The wall of a removable oil container, which slides into a fixed heating sleeve and is lifted out for washing.

Heights are from the tube's lower end.
- The sleeve's bore is 54.3 mm. It ends at 127 mm, and the holder over it, with the same bore, at 130 mm; heat must cross the gap, so the tube fits closely but slides by hand.
- A funnel is joined to the lower end, tight for good. It has a rim of 49.9 mm, 2 mm high, that enters the tube.
- A lid with an M54 x 1.5 internal thread, 10 mm deep, screws over the top. It must stay clear of the holder and leave a grip for the hand.
- At least 0.38 litre inside.
- At most 250 mm long.
- Oil at up to 80 °C, no pressure; washed in alcohol; no corners that hold oil.
- 300 a year.

Brushed 316 tube of 54 x 2 mm gives nearly the whole part as bought. It leaves 0.15 mm a side in the sleeve, fits the funnel's 49.9 mm rim with its 50 mm bore, and welds to it. The weld has to be dressed flush afterwards, or it would jam in that gap. Stock tube may be 0.3 mm or more off its size, enough to jam in the sleeve or to keep the rim out. So it has to be ordered to limits: 53.9 to 54.1 mm outside, out-of-roundness included, and 50.0 to 50.2 mm inside.

At 224 mm long it holds π/4 x 50² x 224 = 0.44 litre. It stands 94 mm out of the holder, so the lid is well clear and a hand can grip the tube below it. But the bare steel can be at 80 °C, which burns at a touch: it must cool below 45 °C before it is lifted out, or be held in heat-proof gloves, and the operating instructions have to say so. A hot-surface sign, 20 mm high, is laser-marked on the grip, 172 mm up and four times round, so that one can be read however the tube is turned. The dark mark has no depth to hold oil, and alcohol doesn't take it off, as it might a label.

Both ends are faced on the lathe. The top is threaded M54 x 1.5 over 10 mm, starting behind a 1 mm chamfer that leads the lid on. The thread is about 0.9 mm deep, which leaves some 1.0 to 1.1 mm of wall; without pressure that is enough. The inside stays plain from end to end. Only the gap round the funnel's rim, 0.05 to 0.15 mm wide, can hold a little oil, and it has to be rinsed with care.

The model, in build123d, has the nominal 54 and 50 mm and a plain top behind the chamfer; the limits, the thread and the hot-surface sign stand in its notes:

```python
"""Barrel tube. Its top is threaded M54 x 1.5 for the lid.

A hot-surface sign, 20 high, is laser-marked four times round it, at z = 172.
"""

from build123d import *

BARREL_D = 54  # 53.9 to 54.1, out-of-roundness included
BARREL_WALL = 2  # 50.0 to 50.2 inside
BARREL_L = 224


def turned(*outline):
    """The solid of an outline (diameter, z) about z."""
    with BuildPart() as solid:
        with BuildSketch(Plane.XZ):
            with BuildLine():
                Polyline([(d / 2, z) for d, z in outline], close=True)
            make_face()
        revolve(axis=Axis.Z)
    return solid.part


inside = BARREL_D - 2 * BARREL_WALL
with BuildPart() as tube:
    add(turned((inside, 0), (BARREL_D, 0), (BARREL_D, BARREL_L - 1), (BARREL_D - 2, BARREL_L), (inside, BARREL_L)))

result = tube.part
```
